The ball screw of an exoskeleton's joint drive is held endways by a pair of angular contact bearings. This piece clamps them into their housing, under the motor.

Datum: centre of the pair's upper face.

- Pair 10 × 30 × 18 mm, up to 0.5 mm narrower, in a pocket 17.3 mm deep. Only the outer rings may be pressed, between 25 and 30 mm diameter.
- Four M4 screws at x ±11.5, y ±18.5, drawn to 3 kN each. All of that preload must reach the rings.
- The screw pushes or pulls with 3.8 kN.
- The motor's leads come up through a slot 14 × 6.5 mm centred at y = −22.
- The can round it has a 54 mm bore. Windings begin 9 mm above the datum; the screw heads take 2.2 mm.
- 280 needed each year.

The pair stands 0.2 to 0.7 mm proud of its pocket. A plate across it therefore touches only the bearings, while the screws pull 8 mm farther out and try to dish it.

I make it a disc of 53 mm with a 25 mm bore, which clears the inner rings. A notch 14 mm wide lets the leads past and leaves 6 mm of metal next to the bore. That is the weak section: 12,000 N × 8 mm / 2π gives 15.3 N m of bending, and with 4.76 mm of thickness about 670 MPa. So the steel is 42CrMo4, hardened after cutting. At 3 mm the stress would be 1,700 MPa.

The disc's rim dips by roughly 0.15 mm, against a smallest gap of 0.2 mm, so the preload should stay on the rings. That margin is thin, and is to be tested with the narrowest pair. Its 12 kN is three times the screw's thrust.

The piece is flat, so it is laser-cut, and the screw holes are drilled.

The model, in CadQuery:

```python
"""Bearing retainer. It bears on the outer rings alone, and is thick enough for the whole preload of its screws."""

import cadquery as cq

PHASE_WAY = (14, 6.5)
PHASE_Y = -22
RETAINER_T = 4.76
MOTOR_SCREWS = [(x, y) for x in (-11.5, 11.5) for y in (-18.5, 18.5)]
CLEAR = {3: 3.4, 4: 4.5, 5: 5.5, 6: 6.6, 8: 9}


def oblong(u0, u1, v0, v1, radius, length):
    return (
        cq.Workplane("XY")
        .center((u0 + u1) / 2, (v0 + v1) / 2)
        .rect(u1 - u0, v1 - v0)
        .extrude(length)
        .edges("|Z")
        .fillet(radius)
    )


result = (
    cq.Workplane("XY")
    .circle(53 / 2)
    .circle(25 / 2)
    .pushPoints(MOTOR_SCREWS)
    .circle(CLEAR[4] / 2)
    .extrude(RETAINER_T)
    .cut(oblong(-PHASE_WAY[0] / 2, PHASE_WAY[0] / 2, PHASE_Y - 12, PHASE_Y + 3.5, 3.5, RETAINER_T))
)
```
